When a spraying drone is folded for the road, each arm snaps sideways into a clip. This part lines the clip's jaw, holds the arm there and protects it.

- The jaw is a U, 20 mm thick. Its round is 35 mm in radius about the datum, its sides run on parallel, and its mouth ends 17 mm from the datum.
- The arm is a carbon tube of 50 mm. It comes to rest with its axis through the datum, tilted up or down by about 21° from square to the jaw's plane.
- One hand pushes the tube in and pulls it out. In between it must stay put on rough tracks; the arm weighs about 6.5 kg.
- It must not scratch the tube.
- Sun, pesticide residue and washing.
- 2,000 a year.

The tube must pass a narrow mouth and then sit without play, which asks for something that yields. EPDM does, and it stands sun and washing. The oils and solvents in some pesticides swell it, so their residue must be washed off after each day's spraying. The shape is flat, so it is cut from 12 mm sheet on a steel-rule die and needs no mould.

Outside, its radius is 0.1 mm larger than the jaw's, for a snug, glued fit. Two lips at the mouth stand 46 mm apart. The slanting tube squeezes each by up to about 6 mm at one edge as it goes through, and they close behind it. Whether one hand manages that easily, and whether the lips then hold the arm on rough tracks, is to be tested.

Inside, the walls are 57.6 mm apart. That looks loose for a 50 mm tube, but the tube lies aslant: 57.6 × cos 21° − 12 × sin 21° leaves 49.5 mm, a light pinch. If the liner filled the jaw's 20 mm, the same opening would leave only 46.6 mm. The lips have 4 mm radii, which ease the tube in and out.

The model, in FreeCAD:

```python
"""Clip liner."""

import FreeCAD as App
import Part
from FreeCAD import Vector

LINER_T, LINER_R = 12, 35


def outline(corners):
    """A prism on a polygon of (x, y) or (x, y, corner radius)."""
    points = [Vector(c[0], c[1], -LINER_T / 2) for c in corners]
    solid = Part.Face(Part.makePolygon(points + points[:1])).extrude(Vector(0, 0, LINER_T))
    for c in corners:
        if len(c) > 2:
            corner = Vector(c[0], c[1], 0)
            edges = [e for e in solid.Edges if e.CenterOfMass.distanceToPoint(corner) < 1e-4]
            solid = solid.makeFillet(c[2], edges)
    return solid


CLIP_JAW = 17


def clip_jaw(outer):
    """A half disc, carried on straight to the jaw's open side."""
    z = -LINER_T / 2
    arc = Part.Arc(Vector(0, outer, z), Vector(-outer, 0, z), Vector(0, -outer, z)).toShape()
    sides = Part.makePolygon([
        Vector(0, -outer, z),
        Vector(CLIP_JAW, -outer, z),
        Vector(CLIP_JAW, outer, z),
        Vector(0, outer, z),
    ])
    return Part.Face(Part.Wire([arc] + sides.Edges)).extrude(Vector(0, 0, LINER_T))


LINER_THROAT, LINER_OPEN = 25.4, 28.8  # the tube lies aslant in it
LINER_GAP, LINER_LIP_R = 46, 4

body = clip_jaw(LINER_R + 0.1)
body = body.cut(outline([
    (CLIP_JAW + 1, LINER_OPEN),
    (-LINER_THROAT, LINER_OPEN, 24),
    (-LINER_THROAT, -LINER_OPEN, 24),
    (CLIP_JAW + 1, -LINER_OPEN),
]))
for s in (-1, 1):
    body = body.fuse(outline([
        (CLIP_JAW, s * (LINER_OPEN + 1)),
        (CLIP_JAW, s * LINER_GAP / 2, LINER_LIP_R),
        (10, s * LINER_GAP / 2, LINER_LIP_R),
        (3, s * (LINER_OPEN + 1)),
    ]))

result = body.removeSplitter()
Part.show(result)
```
